The camera mast of a robot ends in a hollow plinth that is bolted to the deck. This is the plinth's bottom, measured from the mast's axis.

- It is welded inside the plinth's 3 mm walls, which leave 274 x 224 mm with 5 mm corners, and it lies flat on the deck.
- Six M6 screws come up through the deck, 115 mm to each side, at 0 and 90 mm fore and aft. Nobody can hold a nut inside once the mast is on.
- Before that, a hand must reach up into the plinth to place four small screws in its rear wall, 60 mm either side of the middle.
- The mast's cables pass through the middle.
- A push on the mast puts 82 N·m into the joint, from any side.

Outdoors; 100 a year.

A flat ring does the job: a rim for the screws, and a hole for hand and cables. It is laser cut from 3 mm 5052, the same thickness as the walls it is welded to, at 273.6 x 223.6 mm, so it slips in with 0.2 mm to spare all round.

The opening is 196 x 146 mm. That admits a hand, and leaves a rim about 39 mm wide with the screws near its middle.

As no nut can be held inside, the six holes are 8.7 mm, for M6 nuts clinched into the sheet.

A fore-and-aft push puts 82/(2 x 0.18) = 228 N on a corner screw, and one from the side 119 N; the worst slant makes 257 N. Each corner screw lies 22 mm from two welded walls. Shared between them, this bends the sheet to about 43 MPa.

The model, in CadQuery:

```python
"""Plinth base."""

import cadquery as cq

CLINCH = {4: (5.4, 7.9, 2), 5: (6.4, 8.7, 2), 6: (8.7, 11, 4)}  # shank, body, height
PLATE = 3
BEAM_X = 115
PLINTH = (280, 230)
PLINTH_R = 8
PLINTH_OPENING = (196, 146)
PLINTH_SCREWS = [(x, y) for x in (-BEAM_X, BEAM_X) for y in (-90, 0, 90)]

opening = (
    cq.Workplane("XY")
    .rect(*PLINTH_OPENING)
    .extrude(PLATE)
    .edges("|Z")
    .fillet(10)
)

base = (
    cq.Workplane("XY")
    .rect(PLINTH[0] - 2 * PLATE - 0.4, PLINTH[1] - 2 * PLATE - 0.4)
    .extrude(PLATE)
    .edges("|Z")
    .fillet(PLINTH_R - PLATE)
    .cut(opening)
    .faces(">Z")
    .workplane(origin=(0, 0, PLATE))
    .pushPoints(PLINTH_SCREWS)
    .hole(CLINCH[6][0])
)

result = base
```
